Two of these hang a cross shaft under the cover plate of a delivery robot; the rockers that carry its wheels turn on the shaft's ends. With the shaft's axis as datum, the plate's flat underside is 35 mm above. The plate has two countersunk M6 holes over the axis, 19 mm ahead of it and 19 mm behind. The shaft's journal is 17 h6. The block is clamped along it between a 20 mm diameter shoulder and a 24 mm shim, which stand 20 mm apart. The shaft pushes up with 300 N, doubled on a sill, and up to 200 N fore and aft. It doesn't turn in the block. Use is dry and indoors, and 600 are needed a year.

Nothing moves inside this part, so it needs no bearing, only a true bore at the right height. A length of aluminium flat bar, 20 x 50 mm in section, does it: sawn to 56 mm, then bored and tapped in a jig. The bar's thickness fills the space between shoulder and shim, so no face has to be milled.

The bore is reamed to 17 H7 for the h6 journal. It leaves 6.5 mm of metal below, which only carries the hanging shaft, rockers and wheels when the robot is lifted; in use the shaft pushes up into solid metal.

The 56 mm length is for the fore-and-aft load. 200 N, 35 mm below the plate, is 7 N m; the far screw is 47 mm from the edge it would tip over, so it sees about 150 N. The M6 threads are 16 mm deep.

The part in CadQuery (millimetres):

```python
"""Pivot block."""

import math
import cadquery as cq

plate_z = 187
rocker_z = 152
pivot_seat = 17
block_size, block_pitch = (20, 56, 50), 38
sides = (-1, 1)


def tan(degrees):
    return math.tan(math.radians(degrees))


def blind_holes(piece, points, d, depth, z=0):
    """Drilled holes that end in the drill's point."""
    drill = (
        cq.Workplane("XZ")
        .polyline([(0, z), (d / 2, z), (d / 2, z - depth), (0, z - depth - d / 2 / tan(59))])
        .close()
        .revolve(360, (0, 0), (0, 1))
    )
    for x, y in points:
        piece = piece.cut(drill.translate((x, y, 0)))
    return piece


post_tap, post_drill = 16, 19
block_top = plate_z - rocker_z


def make_pivot_block():
    """Hangs under the cover plate. Its origin lies on the shaft's axis; the bore is 17 H7."""
    posts = [(0, s * block_pitch / 2) for s in sides]
    bore = cq.Workplane("YZ").circle(pivot_seat / 2).extrude(block_size[0] / 2, both=True)
    piece = (
        cq.Workplane("XY")
        .box(*block_size)
        .translate((0, 0, block_top - block_size[2] / 2))
        .cut(bore)
        .faces(">Z")
        .workplane(origin=(0, 0, block_top))
        .pushPoints(posts)
        .hole(6, post_tap)
    )
    return blind_holes(piece, posts, 5, post_drill, block_top)


result = make_pivot_block()
```
